- Left half of a drone's tail cone, with the left half of the fin below it. The fin's foot is the rear landing point.
- Datum: x from the centreline, y aft of the nose tip, z above the ground.
- Front joint at y 1185, half width about 50. A latch pocket there is 29 high, centred at z 278, and runs 55 aft.
- Rear: a metal ring, 75.8 across, sits inside from y 1702 to 1716, centred at z 268. Two M3 button screws enter it at y 1707, 45° above and below the horizontal.
- The fin's shoe joins at z 24, from y 1659 to 1736. A propeller turns near y 1790.
- Two frames inside reach down into the fin, to z 110 and 160. A plywood spar ties the fin's sides together from z 44 up.
- A servo lead, 4 across, leaves the top at x 9, y 1560.
- Foot load 58 N, and as much sideways when landing in a drift.
- 120 a year, on one-sided tools.

Cone and fin meet in a deep T. A split along the upright centre plane lets each half carry its side of both and lift straight off the tool, so no seam runs across the fin's root, where a sideways landing bends it.

The half is vacuum-formed in 1.5 mm ABS. The shallow fin keeps nearly all of that; the cone's half round has 1.57 times the area of the flat sheet, so its wall thins to about 1 mm, though the model draws 1.5 throughout. Below z 110 the shell itself carries the foot load, with the spar to keep its sides from buckling: 58 N sideways at the ground bends it there with 6.4 N m, about 5 MPa, where ABS bears some 40. Above that the frames share the load and take it into the cone.

The cone becomes nearly round toward the rear, 80 mm outside. Its draft flattens it a little at the diagonals, so the room for adhesive round the metal ring, with the wall as drawn, goes from about 0.6 mm at the top, bottom and side down to about 0.2 mm at the screws. The thinner formed wall adds about 0.5 mm to that if the tool shapes the outside, and nothing if it shapes the inside. The fin is 8% thick, leans back toward its foot and stays well ahead of the propeller.

The latch pocket and the rear end are routed from the side. The screw holes are 6.5 mm, so the heads pass through the plastic and clamp on the ring. The servo lead has a 7 mm hole.

The parting edge stands 0.09 mm off the centre plane.

The model, in CadQuery:

```python
"""Cone left."""

import math
import cadquery as cq

SEAM = 0.09  # each half shell stands this far off its parting plane
ROUTER_R = 1.5
HULL = [(0, 6, 250, 262), (16, 24, 238, 275), (40, 45, 228, 289), (70, 68, 218, 307), (120, 94, 203, 332), (200, 119, 186, 362), (300, 134, 178, 387), (400, 138, 176, 399),
        (500, 134, 178, 401), (600, 126, 181, 397), (700, 115, 184, 389), (800, 102, 188, 379), (900, 88, 195, 369), (1000, 73, 204, 358), (1100, 59, 213, 347),
        (1200, 49, 220, 336), (1300, 42, 224, 326), (1400, 38, 227, 318), (1500, 36, 228, 312), (1600, 38, 228, 309), (1690, 40, 228, 308), (1750, 40, 228, 308)]
HULL_WALL, WATERLINE, THRUST_Z = 1.5, 256, 268
FULL_UP, FULL_DOWN, LEAN = 2.1, 2.4, 0.04  # fullness of the section above and below its widest line; its draft at the partings
TAIL_JOINT = 1185
ROUND_Y = 1600
CONE_END = 1716
LATCH_W = 29
LATCH_L = 55
TAIL_LATCH_ANGLE = 16
FIN = [(0, 1728), (8, 1692), (24, 1659), (60, 1617), (125, 1562), (175, 1523), (210, 1495), (250, 1464)]
FIN_TE, FIN_RAKE, FIN_THICK, SHOE_Z = 1743, 0.304, 0.08, 24
FIREWALL_L = 14
FIREWALL_RING_D = 75.8
SERVO_LEAD = (9, 1560, 7)


def sind(a):
    return math.sin(math.radians(a))


def cosd(a):
    return math.cos(math.radians(a))


def steps(a, b, count):
    return [a + (b - a) * k / (count - 1) for k in range(count)]


def faired(rows, stretch=lambda s: s):
    """A smooth function through a table: the first column gives the others."""
    knots = [stretch(row[0]) for row in rows]
    curves = [cq.Edge.makeSpline([cq.Vector(k, v, 0) for k, v in zip(knots, column)], parameters=knots) for column in list(zip(*rows))[1:]]
    return lambda s: [curve.positionAt(stretch(s), mode="parameter").y for curve in curves]


def outline(*runs):
    """A closed wire of splines through the runs of points, with straight lines between them."""
    runs = [[cq.Vector(p) for p in run] for run in runs]
    edges = []
    for run, following in zip(runs, runs[1:] + runs[:1]):
        if len(run) > 1:
            edges.append(cq.Edge.makeSpline(run, parameters=list(range(len(run)))))
        if (run[-1] - following[0]).Length > 1e-6:
            edges.append(cq.Edge.makeLine(run[-1], following[0]))
    return cq.Wire.assembleEdges(edges)


def quadrant(angle, fullness):
    """A point of the unit section, from the side (0) over the crown (90)."""
    c, s = abs(cosd(angle)), abs(sind(angle))
    r = (1 - LEAN) * (c ** fullness + s ** fullness) ** (-1 / fullness) + LEAN / (c + s)
    return r * cosd(angle), r * sind(angle)


def inset_row(table, s, inset):
    """Half width, bottom and top at s, moved in square to the surface."""
    slopes = [(b - a) / 0.2 for a, b in zip(table(s - 0.1), table(s + 0.1))]
    return [size + way * inset * math.hypot(1, slope) for size, slope, way in zip(table(s), slopes, (-1, 1, -1))]


def half_section(point, start):
    """Half a section from the angle start, run on with draft past both ends of its parting."""
    points = [point(start + a) for a in steps(0, 180, 13)]
    past = [points[k] + (points[k] - point(start + a)).normalized() * (points[k] - points[n]).Length for k, n, a in ((0, 1, 0.5), (-1, -2, 179.5))]
    return [past[0], *points, past[1]]


hull_row = faired(HULL, lambda y: math.sqrt(y + 30))
SIDE = -90


def hull_point(y, angle, inset=0):
    w, belly, crown = inset_row(hull_row, y, inset)
    t = min(max((y - TAIL_JOINT) / (ROUND_Y - TAIL_JOINT), 0), 1)
    rounding = t * t * (3 - 2 * t)
    mid = WATERLINE + (THRUST_Z - WATERLINE) * rounding
    fullness, height = (FULL_UP, crown - mid) if sind(angle) > 0 else (FULL_DOWN, mid - belly)
    a, b = quadrant(angle, fullness + (2 - fullness) * rounding)
    return cq.Vector(w * a, y, mid + height * b)


def hull_half(start, inset, y0, y1):
    count = max(round((y1 - y0) / 36), 7)
    return cq.Solid.makeLoft([outline(half_section(lambda a: hull_point(s * s - 30, a, inset), start)) for s in steps(math.sqrt(y0 + 30), math.sqrt(y1 + 30), count)])


CONE_SPAN = (TAIL_JOINT - 8, CONE_END + 8)


def naca(t, side, camber, thick):
    """A point of the unit four-digit section; t is the root of the chord fraction."""
    f = t * t
    mean = camber * (1 - ((f - 0.4) / (0.4 if f < 0.4 else 0.6)) ** 2)
    return f, mean + side * 5 * thick * (0.2969 * t - 0.126 * f - 0.3516 * f ** 2 + 0.2843 * f ** 3 - 0.1036 * f ** 4)


def foil_point(le, te, t, side, camber, thick, grow, sweep=0):
    (f, h), a, b = naca(t, side, camber, thick), naca(t - 1e-4, side, camber, thick), naca(t + 1e-4, side, camber, thick)
    nv, nw, k = -side * (b[1] - a[1]), side * (b[0] - a[0]), 1 + sweep ** 2
    size = math.sqrt(k * nv ** 2 + nw ** 2)
    return le + f * (te - le) + grow * k * nv / size, h * (te - le) + side * SEAM + grow * nw / size


TAIL_LATCH = hull_point(TAIL_JOINT, TAIL_LATCH_ANGLE)
fin_le = faired(FIN, lambda z: math.sqrt(z + 2))


def fin_side(z, grow):
    """One side of the fin's section. The table gives the outer leading edge."""
    sweep = min(fin_le(z - 0.5)[0] - fin_le(z + 0.5)[0], 1.4)
    le, te = fin_le(z)[0] + HULL_WALL * math.hypot(1, sweep), FIN_TE - FIN_RAKE * z - HULL_WALL
    return [cq.Vector(x, y, z) for y, x in (foil_point(le, te, t, 1, 0, FIN_THICK, grow, sweep) for t in steps(0, 1, 15))]


def fin_half(grow):
    """The left half, run on with draft past the parting."""
    def section(z):
        side = fin_side(z, grow)
        tail = [[side[-1] + cq.Vector(-0.7 * grow, 0.55 * grow, 0)]] if grow else []
        return outline(side, *tail, [(-6 + grow, side[-1].y + grow + 3.5, z)], [(-6 + grow, side[0].y - 0.5, z)])
    return cq.Solid.makeLoft([section(s * s) for s in steps(math.sqrt(SHOE_Z - 4), math.sqrt(FIN[-1][0] - 5), 9)])


def cone_openings():
    """What the router takes out, seen along X."""
    latch = (cq.Workplane("YZ", origin=(-1, TAIL_JOINT, TAIL_LATCH.z))
             .rect(2 * LATCH_L, LATCH_W).extrude(80).edges("|X").fillet(ROUTER_R))
    end = (cq.Workplane("YZ", origin=(-1, CONE_END + 20, THRUST_Z))
           .rect(40, 100).extrude(80).edges("|X").fillet(6))
    return [latch, end]


def cone_holes():
    x, y, d = SERVO_LEAD
    holes = [cq.Workplane(origin=(x, y, 315)).circle(d / 2).extrude(-13)]
    for a in (45, -45):
        out = cq.Vector(cosd(a), 0, sind(a))
        place = cq.Vector(0, CONE_END - FIREWALL_L + 5, THRUST_Z) + out * (FIREWALL_RING_D / 2 + 4)
        holes.append(cq.Workplane(cq.Plane(place, (0, 1, 0), out)).circle(6.5 / 2).extrude(-8))
    return holes


def make_cone_left():
    bounds = (cq.Workplane(origin=(SEAM, TAIL_JOINT + SEAM, SHOE_Z + SEAM))
              .box(100 - SEAM, 1800 - TAIL_JOINT - SEAM, 400 - SHOE_Z - SEAM, centered=False))
    half = (
        cq.Workplane(obj=hull_half(SIDE, 0, *CONE_SPAN))
        .union(cq.Workplane(obj=fin_half(HULL_WALL)))
        .intersect(bounds)
        .cut(cq.Workplane(obj=hull_half(SIDE, HULL_WALL, *CONE_SPAN)))
        .cut(cq.Workplane(obj=fin_half(0)))
    )
    for tool in cone_openings() + cone_holes():
        half = half.cut(tool)
    return half


result = make_cone_left()
```
